Joining a servo motor to a planetary gearbox, this piece starts at the ring gear's rear face (0 mm; 59.8 mm outside, 45.76 mm tooth tips, 3 mm dowel reaching 4 mm in, 26.75 mm below the axis) and ends at the motor flange at 39.5 mm, 60 mm square with a 50 x 3 pilot and four M5 screws on a 70 mm circle reaching 8.3 mm in. It holds a 25 x 37 x 7 bearing from -2 to 5 mm, which must float and carries 1.6 kN at the peak, a 17 x 30 x 7 bearing from 7 to 14 mm, and eight M3 x 45 screws on a 53.5 mm circle, 12 degrees off the diagonals, whose tips end 31.5 mm beyond the ring face. A 32 mm clamp collar turns inside from 17 to 27 mm, its screw lying crosswise 11 mm above the axis, with a head that sweeps a 34 mm circle, and needing a hex key from the side; 3,000 a year, dusty halls.

Two bearings and two centring faces need true bores, so I turn the piece from 6061-T6 bar. The 37 mm seat is cut in one holding with the front spigot, and the 30 mm seat with the motor's recess. The outside is then milled to 60 mm square.

The 37 mm seat is bored to H7, so that its bearing can slide, and is 0.3 mm deeper than the bearing needs; together these let it float. A 1.2 mm lip with a 26.5 mm bore stops the other bearing, and a circlip holds it. Behind them a 40 mm cavity gives the collar 4 mm all round, and the head of its screw 3 mm.

The M3 heads sit 13.5 mm from the ring face, at the bottom of 6 mm holes sunk from the motor side, so the motor flange covers them. The outside widens by a 45 degree cone from the round body to the corners that take the M5 threads. A 10 mm side hole leads to the clamp screw; its mouth is 12.5 mm wide for a plug.

The part in build123d (millimetres):

```python
"""Motor adapter. z runs from the ring gear's rear face (0) to the motor, and y points up.

Sizes that end in _X count from the gearbox's mounting face, 44.5 mm ahead of the ring gear's rear face.
"""

import math
from build123d import *

FRAME, CORNER_D = 60, 80  # 60 mm servo flange: pilot 50 x 3, four M5 on 70, shaft 14
PILOT_D = 50
PILOT_L = 3
BOLT_CIRCLE = 70
SLIP = 0.03
SEAT_FIT = 0.015
LEAD = 0.5  # lead-in chamfer
PITCH = {2: 0.4, 3: 0.5, 4: 0.7, 5: 0.8}
TAP_DRILL = {2: 1.6, 3: 2.5, 4: 3.3, 5: 4.2}
CLEARANCE = {2: 2.4, 3: 3.4, 4: 4.5, 5: 5.5}
B6805 = (25, 37, 7, 28.8)
B6903 = (17, 30, 7, 21.2)
ADAPTER_X = 44.5
CONE_X = 56
MOTOR_X = 84
BODY_D = FRAME - 0.2  # under the flats, so that the mill doesn't graze it
SPIGOT_L = 2  # the spigot centres on the ring's tooth tips
BODY_CIRCLE, BODY_SPREAD, BODY_SINK_D = 53.5, 12, 6  # a pair of M3 behind each corner
BODY_SCREW_X = 58
BODY_DOWEL_D, BODY_DOWEL_L, BODY_DOWEL_AT = 3, 8, (0, -BODY_CIRCLE / 2)
MODULE = 0.4
SHIFT = 0.5
RING_TEETH = 117
RING_TIP_D = MODULE * (RING_TEETH - 1.6 - 2 * SHIFT)  # short tips clear the planets' root fillets
REAR_BEARING_X, REAR_FLOAT, REAR_RELIEF_D = ADAPTER_X - SPIGOT_L, 0.3, 34  # the 37 mm bearing's front face, its room to float, and the relief behind it
INPUT_BEARING_X, INPUT_LIP_D, INPUT_LIP_T = 51.5, 26.5, 1.2
CLAMP_X = 66.5
CLAMP_SEAT = 5
CAVITY_D, CAVITY_X = 40, 61
ACCESS_D = 12.5
ACCESS_Y = 11
ACCESS_DEPTH = 5
ACCESS_BORE = 10
MOTOR_TAP = 10
ADAPTER_CLIP = dict(groove=31.4, slot=1.3, t=1.2, lug=4.8, b=3, hole=2, gap=5.5)  # DIN 472 30 x 1.2


def polar(r, angle):
    return (r * math.cos(math.radians(angle)), r * math.sin(math.radians(angle)))


def circle_of(d, count, start=0):
    return [polar(d / 2, start + 360 * k / count) for k in range(count)]


BOLTS = circle_of(BOLT_CIRCLE, 4, 45)
BODY_SCREWS = [p for side in (-1, 1) for p in circle_of(BODY_CIRCLE, 4, 45 + side * BODY_SPREAD)]
UP, DOWN = (Align.CENTER, Align.CENTER, Align.MIN), (Align.CENTER, Align.CENTER, Align.MAX)


def contour(rows, bore=False):
    """The (radius, z) points of a turned outside or bore, with its chamfers; both ends meet a flat face."""
    points = [Vector(row[0] / 2, row[1]) for row in rows]
    face = Vector(1 if bore else -1, 0)
    points, out = [points[0] + face, *points, points[-1] + face], []
    for before, here, after, row in zip(points, points[1:], points[2:], rows):
        out += [here + (side - here).normalized() * row[2] for side in (before, after)] if len(row) > 2 else [here]
    return [(round(p.X, 4), round(p.Y, 4)) for p in out]


def half_section(outside, inside=None):
    """The sketch to revolve: between an outside and a bore, or the axis."""
    outer = contour(outside)
    inner = contour(inside, bore=True) if inside else [(0, outer[0][1]), (0, outer[-1][1])]
    with BuildSketch(Plane.XZ) as section:
        with BuildLine():
            Polyline(*outer, *reversed(inner), close=True)
        make_face()
    return section.sketch


def ring_section(bore, outside, z, width):
    return half_section([(outside, z), (outside, z + width)], [(bore, z), (bore, z + width)])


def drill(places, d, depth, point=False):
    """Holes that go down from each place of the open part, flat or ending in the drill's point."""
    with Locations(*places):
        Cylinder(d / 2, depth, align=DOWN, mode=Mode.SUBTRACT)
        if point:
            with Locations((0, 0, -depth)):
                Cone(0, d / 2, 0.3 * d, align=DOWN, mode=Mode.SUBTRACT)


def tap(places, d, depth, spare=3):
    """Blind tapped holes, drilled some pitches deeper."""
    drill(places, d, depth)
    drill(places, TAP_DRILL[d], depth + spare * PITCH[d], point=True)


def on(z, points):
    return [Pos(u, v, z) for u, v in points]


def trim_to_frame(z0, z1):
    """Leaves what lies within the 60 mm square."""
    with Locations((0, 0, z0)):
        Box(FRAME, FRAME, z1 - z0, align=UP, mode=Mode.INTERSECT)


SPIGOT_D = RING_TIP_D - SLIP
ADAPTER_L, INPUT_SEAT_Z = MOTOR_X - ADAPTER_X, INPUT_BEARING_X - ADAPTER_X
REAR_FLOOR_Z = REAR_BEARING_X + B6805[2] + REAR_FLOAT - ADAPTER_X
ADAPTER_OUTSIDE = [(SPIGOT_D, -SPIGOT_L, 0.3), (SPIGOT_D, 0), (BODY_D, 0, 0.2), (BODY_D, CONE_X - ADAPTER_X),
                   (CORNER_D, CONE_X - ADAPTER_X + (CORNER_D - BODY_D) / 2), (CORNER_D, ADAPTER_L, 0.3)]
ADAPTER_INSIDE = [(B6805[1], -SPIGOT_L, LEAD), (B6805[1], REAR_FLOOR_Z), (REAR_RELIEF_D, REAR_FLOOR_Z), (REAR_RELIEF_D, INPUT_SEAT_Z - INPUT_LIP_T),
                  (INPUT_LIP_D, INPUT_SEAT_Z - INPUT_LIP_T), (INPUT_LIP_D, INPUT_SEAT_Z), (B6903[1], INPUT_SEAT_Z), (B6903[1], CAVITY_X - ADAPTER_X, 0.3),
                  (CAVITY_D, CAVITY_X - ADAPTER_X), (CAVITY_D, ADAPTER_L - PILOT_L - 0.5), (PILOT_D, ADAPTER_L - PILOT_L - 0.5), (PILOT_D, ADAPTER_L, LEAD)]
ADAPTER_GROOVE_Z = INPUT_SEAT_Z + B6903[2]

with BuildPart() as adapter:
    revolve(half_section(ADAPTER_OUTSIDE, ADAPTER_INSIDE), Axis.Z)
    trim_to_frame(-SPIGOT_L, ADAPTER_L)
    revolve(ring_section(INPUT_LIP_D, ADAPTER_CLIP["groove"], ADAPTER_GROOVE_Z, ADAPTER_CLIP["slot"]), Axis.Z, mode=Mode.SUBTRACT)
    tap(on(ADAPTER_L, BOLTS), 5, MOTOR_TAP)
    drill(on(ADAPTER_L, BODY_SCREWS), BODY_SINK_D, MOTOR_X - BODY_SCREW_X)
    drill(on(ADAPTER_L, BODY_SCREWS), CLEARANCE[3], ADAPTER_L)
    drill([Pos(*BODY_DOWEL_AT) * Rot(X=180)], BODY_DOWEL_D - SEAT_FIT, BODY_DOWEL_L / 2 + 1, point=True)
    access = [Pos(-FRAME / 2, ACCESS_Y, CLAMP_X - ADAPTER_X) * Rot(Y=-90)]  # the key's way to the clamp screw
    drill(access, ACCESS_D, ACCESS_DEPTH)
    drill(access, ACCESS_BORE, FRAME / 2 - CLAMP_SEAT)

result = adapter.part
```
